This frame, 10,000 a year, guards four 31 mm propellers on an indoor quadcopter and carries its motors, battery and boards as lightly as possible. Measured from the floor under the craft's middle, nose at -y, the rotor axes are at x, y = ±23 mm and blade tips sweep z 24 to 26.5. Motor cans, 7 x 16 mm, stand at z 6, leads leaving inward. The battery, 58 x 11 mm and 5.7 to 6.3 thick, slides in from the rear at z 10.2 and stops at y -27.5. Four grommets (4.8 mm, bore 2.8) sit at z 23.2, 18.4 mm out on the x and y axes; a camera carrier rests at z 30.5, and M1.4 screws reach z 25.5 at the deepest. The circuit board leaves 18.6 mm radius round each rotor axis. Loads: 3.3 N in a flat landing, 10 N forward from the battery, 25 N down each motor shaft at assembly.

Everything hangs on low mass and crash toughness, so the frame is one polypropylene moulding with duct walls of 0.7 mm. At this volume a mould pays, and the shape draws straight, without slides.

The ducts clear the blade tips by about 0.6 mm and flare to an 18.1 mm rim, 0.5 mm short of the board. Four crush ribs in each collar grip the motor can, 0.18 mm under its diameter. Two straps below it meet in a rounded foot, leaving a window for the leads. A peg in the foot backs the motor under its shaft and passes the 25 N to the bench.

A leaf, 0.8 mm into the nominal battery when free, takes up its thickness range. It presses between two straps, not over them, so the mould's halves can meet. Two cheeks stop the battery; at 5 N each they see about 13 MPa. The posts have 1.1 mm pilots, 5.5 mm deep, in which the screws form their thread.

The model, in CadQuery:

```python
"""Frame."""

from math import radians, sqrt, tan
import cadquery as cq

DRAFT_ANGLE = 0.6
DRAFT = tan(radians(DRAFT_ANGLE))
SHUT_OFF = tan(radians(3))
LEAD_IN = 0.3
ARM = 23
ROTORS = {"front right": (-1, -1, 1, -17), "front left": (1, -1, -1, 45), "rear left": (1, 1, 1, 48), "rear right": (-1, 1, -1, 3)}
DUCT_CENTRES = [(sx * ARM, sy * ARM) for sx, sy, _, _ in ROTORS.values()]
REACH = ARM * sqrt(2)
WALL = 0.7
DUCT_R, DUCT_Z = 16, 19
FLARE_R, FLARE_Z = 16.1, 24.2
BELL_INSIDE, BELL_OUTSIDE = (16.4, 25.9), (17.2, 25.8)
RIM_R, RIM_Z, RIM_W, RIM_LAND = 18.1, 27.5, 0.8, 0.3
RIM_FOOT = RIM_Z - RIM_LAND
STRUTS, STRUT_W, STRUT_H = 3, 1.4, 2.4
STRUT_ROOT, STRUT_TOP = 3.6, 20  # the inner end's depth and top
MOTOR_D = 7
MOTOR_Z = 6
SOCKET_BORE, SOCKET_D = MOTOR_D - 0.08, 8.6
CRUSH_RIBS, CRUSH_BORE = 4, MOTOR_D - 0.18  # V-shaped, so that their crests crush
COLLAR_Z, COLLAR_TOP = STRUT_TOP - STRUT_ROOT, STRUT_TOP
FOOT_W = 2.6
STRAP_W = FOOT_W + 2 * SHUT_OFF * COLLAR_Z  # the straps' edges lean as far as the steel that shuts in their windows
FOOT_R, FOOT_T = 1.1, 1.1
FOOT_INSIDE, FOOT_OUTSIDE = (2.7, 3), (3.3, 2.6)
PEG_D = 1.6  # the motor stands on it
HOLE_PITCH = 26
POST_R = HOLE_PITCH / sqrt(2)
POST_D, PILOT_D, PILOT_DEPTH = 2.8, 1.1, 5.5  # for M1.4 thread-forming screws
SEAT_Z, WEB = 23.2, 0.8
NOSE_Y, NOSE_BEND_Y = -30, -25
CELL_W, CELL_H, CELL_Z, CELL_Y = 11, 6, 10.2, -27.5
LIP_W, LIP_Z = 11.6, 17.8  # the nose bridge reaches down to the cell
CHEEK_GAP, CHEEK_Z, CHEEK_FOOT = 8.6, 11.5, 1.2  # two cheeks under the lip are the cell's front stop
CAGE_STRAPS, CAGE_STRAP = (-13, 7.2), 3  # the front edge of each strap under the cell, and its length
CAGE_SIDE, CAGE_RAIL_Z = CELL_W / 2 + 0.15, 14.8  # two rails guide the cell's sides
MOUTH, MOUTH_ANGLE = 1, 30  # both straps, and the rails' rear ends, flare to lead the cell in
MOUTH_L, MOUTH_SLOPE = MOUTH / tan(radians(MOUTH_ANGLE)), tan(radians(MOUTH_ANGLE))
BAR_Y, BAR_W, BAR_T, BAR_Z = 2.6, 4, 1.4, CELL_Z + CELL_H + 0.6
LEAF_W, LEAF_T, LEAF_GRIP = 8.6, 0.9, 0.8  # it tapers from the bar's thickness, and presses with 2.5 N
LEAF_KNEE, LEAF_CREST, LEAF_TIP = -3.4, -6.2, -7.3  # along y
GROMMET_D = 4.8
CLIP_Z = 30.5


def half_section(*steps):
    """A profile in the XZ plane, to revolve about Z. A step is a corner (r, z), or an arc's middle and end ((r, z), (r, z))."""
    section = cq.Workplane("XZ").moveTo(*steps[0])
    for step in steps[1:]:
        if isinstance(step[0], tuple):
            section = section.threePointArc(*step)
        else:
            section = section.lineTo(*step)
    return section.close()


def outline(plane, *corners):
    return cq.Workplane(plane).polyline(corners).close()


def polar(part, count, start=0):
    """Copies of a part, turned about Z."""
    return cq.Workplane("XY").polarArray(0, start, 360, count).eachpoint(lambda place: part.val().moved(place))


def inward(x, y):
    """A rotor's own frame: on its axis, with +x toward the middle of the craft."""
    return cq.Location(cq.Plane((x, y, 0), (-x, -y, 0), (0, 0, 1)))


def strap_radius(z):
    return SOCKET_D / 2 - DRAFT * (COLLAR_Z - z)


def bore_radius(z):
    return SOCKET_BORE / 2 + DRAFT * (z - MOTOR_Z)


def duct_shadow():
    """The drafted room under a duct's flared rim. What joins the duct there is filled up to the rim, so that the frame draws straight."""
    return half_section((0, 0), (RIM_R + SHUT_OFF * RIM_FOOT, 0), (RIM_R, RIM_FOOT), (0, RIM_FOOT)).revolve()


def duct_room():
    """All that lies inside the middle of a duct's wall."""
    return half_section((0, DUCT_Z), (DUCT_R + WALL / 2, DUCT_Z), (FLARE_R + WALL / 2, FLARE_Z), (BELL_INSIDE[0] + WALL / 2, BELL_INSIDE[1]),
                        (RIM_R - RIM_W / 2, RIM_FOOT), (RIM_R - RIM_W / 2, RIM_Z), (0, RIM_Z)).revolve()


def nose_section(filled=False):
    """The nose bridge seen from the side; filled, it reaches up to the rims."""
    under = (
        cq.Workplane("YZ")
        .moveTo(-POST_R, SEAT_Z - WEB)
        .lineTo(NOSE_BEND_Y, SEAT_Z - WEB)
        .tangentArcPoint((NOSE_Y + WEB, DUCT_Z), relative=False)
        .lineTo(NOSE_Y, DUCT_Z)
    )
    if filled:
        return under.lineTo(NOSE_Y + SHUT_OFF * (RIM_FOOT - DUCT_Z), RIM_FOOT).lineTo(-POST_R, RIM_FOOT).close()
    return (
        under.moveTo(-POST_R, SEAT_Z - WEB)
        .lineTo(-POST_R, SEAT_Z)
        .lineTo(NOSE_BEND_Y, SEAT_Z)
        .tangentArcPoint((NOSE_Y, DUCT_Z), relative=False)
        .wire()
    )


def symmetric(plane, *half):
    """A profile from the corners of its right half."""
    return outline(plane, *half, *[(-u, v) for u, v in reversed(half)])


def cage_plan(z, wall=0.0):
    """Across the battery cage at a height: the room for the cell, which flares at the rear, or with wall, its outside."""
    side, mouth = CAGE_SIDE + wall + DRAFT * (z - CELL_Z), CAGE_STRAPS[1] + CAGE_STRAP - wall * tan(radians(MOUTH_ANGLE / 2))
    return symmetric(cq.Plane((0, 0, z), (1, 0, 0), (0, 0, 1)), (side, CAGE_STRAPS[0] - 2), (side, mouth), (side + 2 * MOUTH, mouth + 2 * MOUTH_L))


def cage_room(wall=0.0):
    """The drafted room between the cage's rails, or with wall, all within their outside."""
    return cq.Workplane(obj=cq.Solid.makeLoft([cage_plan(z, wall).val() for z in (CELL_Z - MOUTH - 2 * WEB, STRUT_TOP)]))


def strap_line(front, below=0.0, past=0.0):
    """Corners (y, z) along a cage strap's top, or so far below it: level under the cell, then flared down. past runs on beyond both edges."""
    knee, end = front + CAGE_STRAP - below * tan(radians(MOUTH_ANGLE / 2)), front + CAGE_STRAP + MOUTH_L + past
    return [(front - past, CELL_Z - below), (knee, CELL_Z - below), (end, CELL_Z - below - (end - knee) * MOUTH_SLOPE)]


def cage_side(below, past=0.0):
    """The battery cage seen from the side: a rail, and the two straps that hang from it. The mould shuts off along all their edges."""
    fore, aft = [strap_line(front, below, past) for front in CAGE_STRAPS]
    rise = lambda corner, way, z: (corner[0] + way * SHUT_OFF * (z - corner[1]), z)
    return outline("YZ", rise(fore[0], -1, STRUT_TOP), *fore, rise(fore[-1], 1, CAGE_RAIL_Z), rise(aft[0], -1, CAGE_RAIL_Z), *aft, rise(aft[-1], 1, STRUT_TOP))


def leaf_line(share):
    """Points (y, z) from the leaf's root to its tip, along its underside (share 0) or its top (1)."""
    cell_top = CELL_Z + CELL_H
    under = [(BAR_Y, BAR_Z), (LEAF_KNEE, cell_top + 0.2), (LEAF_CREST, cell_top - LEAF_GRIP), (LEAF_TIP, cell_top - LEAF_GRIP + 0.3)]
    return [(y, z + share * thick) for (y, z), thick in zip(under, (BAR_T, LEAF_T, LEAF_T, LEAF_T))]


def leaf_section():
    """The leaf seen from the side: a tapered arm, and a rounded shoe that slides on the cell."""
    side = cq.Workplane("YZ")
    for share in (0, 1):
        root, knee, crest, tip = leaf_line(share)
        along = (knee[0] - root[0], knee[1] - root[1])
        side = side.moveTo(*root).lineTo(*knee).spline([crest, tip], tangents=[along, (-1, MOUTH_SLOPE)], includeCurrent=True)
    for end in (0, -1):
        side = side.moveTo(*leaf_line(0)[end]).lineTo(*leaf_line(1)[end])
    return side.wire()


def spoke(inner, outer, parting):
    """A strut along +x that rises from a collar or the cage to a duct's lower edge, drafted both ways from the mould's parting."""
    side = outline("XZ", (inner, STRUT_TOP - STRUT_ROOT), (outer, DUCT_Z), (outer, DUCT_Z + STRUT_H), (inner, STRUT_TOP))
    edge = STRUT_W / 2 - DRAFT * STRUT_ROOT
    across = symmetric("YZ", (edge, parting - STRUT_ROOT), (STRUT_W / 2, parting), (edge, parting + STRUT_ROOT))
    return side.extrude(STRUT_W, both=True).intersect(across.extrude(outer))


def ribs(top):
    """Ribs from duct to duct, up to a height."""
    return (
        cq.Workplane("XY", origin=(0, 0, DUCT_Z))
        .polarArray(POST_R, 0, 360, 4)
        .rect(WEB, ARM)
        .extrude(top - DUCT_Z, taper=-DRAFT_ANGLE)
    )


bore, post, pilot, lean = SOCKET_BORE / 2, POST_D / 2, PILOT_D / 2, DRAFT * PILOT_DEPTH / 2
# Motor socket: a collar, and two straps that close in a rounded foot with a peg
straps = half_section(
    (0, 0), (FOOT_R, 0), (FOOT_OUTSIDE, (strap_radius(MOTOR_Z), MOTOR_Z)), (SOCKET_D / 2, COLLAR_Z), (bore_radius(COLLAR_Z), COLLAR_Z), (bore, MOTOR_Z),
    (FOOT_INSIDE, (FOOT_R, FOOT_T)), (PEG_D / 2 + 0.1, FOOT_T), (PEG_D / 2, MOTOR_Z), (0, MOTOR_Z)
).revolve()
straps = straps.intersect(symmetric("XZ", (FOOT_W / 2, 0), (STRAP_W / 2, COLLAR_Z)).extrude(SOCKET_D, both=True))
collar = half_section(
    (bore_radius(COLLAR_Z), COLLAR_Z), (SOCKET_D / 2, COLLAR_Z), (SOCKET_D / 2, COLLAR_TOP), (bore_radius(COLLAR_TOP) + 0.2, COLLAR_TOP),
    (bore_radius(COLLAR_TOP - LEAD_IN), COLLAR_TOP - LEAD_IN)
).revolve()
# Crush ribs in the collar grip the can
crest, crush_top = CRUSH_BORE / 2, COLLAR_TOP - LEAD_IN
crush_rib = (
    cq.Workplane("XY", origin=(0, 0, COLLAR_Z))
    .polyline([(crest, 0), (crest + 0.4, -0.4), (crest + 0.4, 0.4)])
    .close()
    .extrude(crush_top - COLLAR_Z)
    .cut(half_section((0, crush_top - 2 * LEAD_IN), (crest - 0.05, crush_top - 2 * LEAD_IN), (bore + 0.15, crush_top), (0, crush_top)).revolve())
)
socket = straps.union(collar).union(polar(crush_rib, CRUSH_RIBS, 45))
strut = spoke((SOCKET_D - WALL) / 2, DUCT_R + WALL / 2, DUCT_Z)
arm_root = (CAGE_SIDE + WEB / 2) * sqrt(2)
arm = spoke(arm_root, REACH - DUCT_R, STRUT_TOP)
# Duct with its bell mouth, and the struts that carry the socket
duct = (
    half_section((DUCT_R, DUCT_Z), (DUCT_R + WALL, DUCT_Z), (FLARE_R + WALL, FLARE_Z), (BELL_OUTSIDE, (RIM_R, RIM_FOOT)), (RIM_R, RIM_Z),
                 (RIM_R - RIM_W, RIM_Z), (BELL_INSIDE, (FLARE_R, FLARE_Z)))
    .revolve()
    .union(polar(strut, STRUTS))
    .union(socket)
)
# Gussets under the rims, where ribs, arms and the nose bridge meet the ducts
arm_gussets = (
    cq.Workplane("XY", origin=(0, 0, DUCT_Z))
    .polarArray((arm_root + REACH - DUCT_R) / 2, 45, 360, 4)
    .rect(REACH - DUCT_R - arm_root, STRUT_W)
    .extrude(RIM_Z - DUCT_Z, taper=-DRAFT_ANGLE)
)
gussets = ribs(RIM_Z).union(arm_gussets).union(nose_section(filled=True).extrude(ARM / 2, both=True))
# Ribs from duct to duct, arms from the ducts to the battery cage, and the nose bridge
links = ribs(SEAT_Z).union(polar(arm, 4, 45)).union(nose_section().extrude(ARM / 2, both=True))
for x, y in DUCT_CENTRES:
    links = links.union(gussets.intersect(duct_shadow().translate((x, y, 0))))
for x, y in DUCT_CENTRES:
    links = links.cut(duct_room().translate((x, y, 0)))
links = links.cut(cage_room())
# Battery cage: two straps under the cell and the leaf over it, staggered so that the mould shuts off between them
back = BAR_Y + BAR_W
bar = outline("YZ", (BAR_Y, BAR_Z), (back - MOUTH_L / 2, BAR_Z), (back, BAR_Z + MOUTH / 2), (back, BAR_Z + BAR_T), (BAR_Y, BAR_Z + BAR_T))
cage = (
    cage_room(WEB)
    .intersect(cage_side(WEB).extrude(CELL_W, both=True))
    .cut(cage_room().intersect(cage_side(0, past=1).extrude(CELL_W, both=True)))
    .union(bar.extrude(CAGE_SIDE + WEB / 2, both=True))
    .union(leaf_section().extrude(LEAF_W / 2, both=True))
)
# The nose bridge's lip, and the cheeks that the cell's front end is pushed against
root = SEAT_Z - 1.5 * WEB
lip = outline("YZ", (NOSE_Y, DUCT_Z), (NOSE_Y + WEB, DUCT_Z), (NOSE_Y + WEB, LIP_Z), (NOSE_Y, LIP_Z)).extrude(LIP_W / 2, both=True)
cheeks = (
    outline("YZ", (CELL_Y, CHEEK_Z), (CELL_Y - CHEEK_FOOT, CHEEK_Z), (NOSE_Y, LIP_Z), (NOSE_Y, DUCT_Z), (NOSE_Y + WEB, DUCT_Z + 1.5),
            (CELL_Y + DRAFT * (root - CHEEK_Z), root))
    .extrude(LIP_W / 2, both=True)
    .cut(symmetric("XZ", (CHEEK_GAP / 2, CHEEK_Z), (CHEEK_GAP / 2 - DRAFT * (root - CHEEK_Z), root)).extrude(-NOSE_Y))
)
stop = lip.union(cheeks).intersect(symmetric("XZ", (LIP_W / 2 - DRAFT * (root - CHEEK_Z), CHEEK_Z), (LIP_W / 2, root)).extrude(-NOSE_Y))
# Posts for the grommets, each on a seat
grommet_post = half_section(
    (0, SEAT_Z - WEB), (GROMMET_D / 2, SEAT_Z - WEB), (GROMMET_D / 2, SEAT_Z), (post + DRAFT * (CLIP_Z - SEAT_Z), SEAT_Z),
    (post, CLIP_Z - LEAD_IN), (post - 0.15, CLIP_Z), (pilot + 0.15, CLIP_Z), (pilot + lean, CLIP_Z - LEAD_IN),
    (pilot - lean, CLIP_Z - PILOT_DEPTH), (0, CLIP_Z - PILOT_DEPTH)
).revolve()
ducts = cq.Workplane("XY").pushPoints([inward(x, y) for x, y in DUCT_CENTRES]).eachpoint(lambda place: duct.val().moved(place))
frame = links.union(ducts).union(cage).union(stop).union(polar(grommet_post.translate((POST_R, 0, 0)), 4))

result = frame
```
